Six supports hold a removable machine deck between the steel walls of a truck's drive bay. Design the support; all six are to be the same piece.

Datum: the deck's flat underside and the face of the wall beside it.
- One M10 screw comes down through the deck, 20 mm from the wall, and reaches 18 mm below the underside.
- The wheel unit under the deck pushes it upward. Allow 4 kN of pull on one support.
- At the tightest place a bearing stands 45 mm from the wall, and a turning gear passes 26 mm below the deck.
- The six tops must lie in one plane after joining to the walls.
- There is no room for a spanner below once the drive unit is in.
- 1800 a year; dry indoor use.

No spanner reaches below, so the support itself has to be the nut. A block of S355, sawn from bright flat bar and tapped M10 right through, does that with one saw cut and one hole.

It is 40 x 40 mm with the thread in the middle, which puts the screw 20 mm from the wall whichever side is welded. 5 mm remains to the bearing. The thickness of 20 mm takes all 18 mm of the screw and clears the gear by 6 mm. Eighteen millimetres of thread is nearly twice the screw's diameter, ample for 4 kN.

The bar's bright face serves as the seat without milling. The blocks are screwed to one flat jig plate and welded to the walls from below, so the jig sets the common plane.

The part in CadQuery (millimetres):

```python
"""Deck pad. The origin lies on the thread's axis, 20 from the wall; z = 0 is the top face, against the deck's underside."""

import cadquery as cq

DECK_PAD = 40
DECK_PAD_T = 20

result = (
    cq.Workplane("XY")
    .rect(DECK_PAD, DECK_PAD)
    .circle(10 / 2)
    .extrude(-DECK_PAD_T)
)
```
